On a food conveyor the tail shaft slides in a slotted guard sheet to take up the belt. A finger must not reach the sprockets through that slot, so this part covers it, one on each side of the belt.

- Shaft: 25 mm steel journal, turning at 46 rpm. With its bearing it slides 6.5 mm each way from mid position.
- Slot: 36 mm high and 49 mm long, centred on the shaft's mid position. It stays covered over the whole slide.
- Along the shaft there are 13 mm between the guard sheet and the frame's side, which has a 51 mm shaft hole.
- Two 21.8 mm bearing nuts travel with the shaft, 49.5 mm from its axis. A rail hangs 36.6 mm above it.
- Load: a finger's push.
- It runs at 5 °C without grease, is hosed every shift and washed at 60 °C.
- 120 are needed a year.

The cover has to follow the shaft, so I make it a loose disc that rides on the journal. With the shaft at one end of its slide, the slot's far end is 24.5 + 6.5 = 31 mm from the axis. A 68 mm disc reaches 34 mm and overlaps it by 3 mm. The bearing nuts come within 49.5 - 10.9 = 38.6 mm of the axis, so the disc passes them with 4.6 mm to spare, and the rail above with 2.6 mm.

It is 12 mm wide in a 13 mm space. Guard and side hold it captive, so it needs no screw or clip, and the 1 mm left keeps it from being pinched. The price is a gap that is nearly filled and harder to rinse.

UHMW-PE runs on the steel journal without grease, wet or dry. The 25.5 mm bore leaves about 0.5 mm of play, so the disc may turn or stand still. At 120 a year, turning from rod needs no mould.

The part in CadQuery (millimetres):

```python
"""Journal shield."""

import cadquery as cq

STANDOFF_CHAMFER = 0.5
JOURNAL_SHIELD_D, JOURNAL_SHIELD_BORE, JOURNAL_SHIELD_W = 68, 25.5, 12  # it rides on the journal and covers the tail guard's slot over the whole take-up
outer = JOURNAL_SHIELD_D
bore = JOURNAL_SHIELD_BORE
length = JOURNAL_SHIELD_W

result = (
    cq.Workplane("XY")
    .circle(outer / 2)
    .extrude(length)
    .edges("%CIRCLE")
    .chamfer(STANDOFF_CHAMFER)
    .faces(">Z")
    .workplane()
    .hole(bore)
)
```
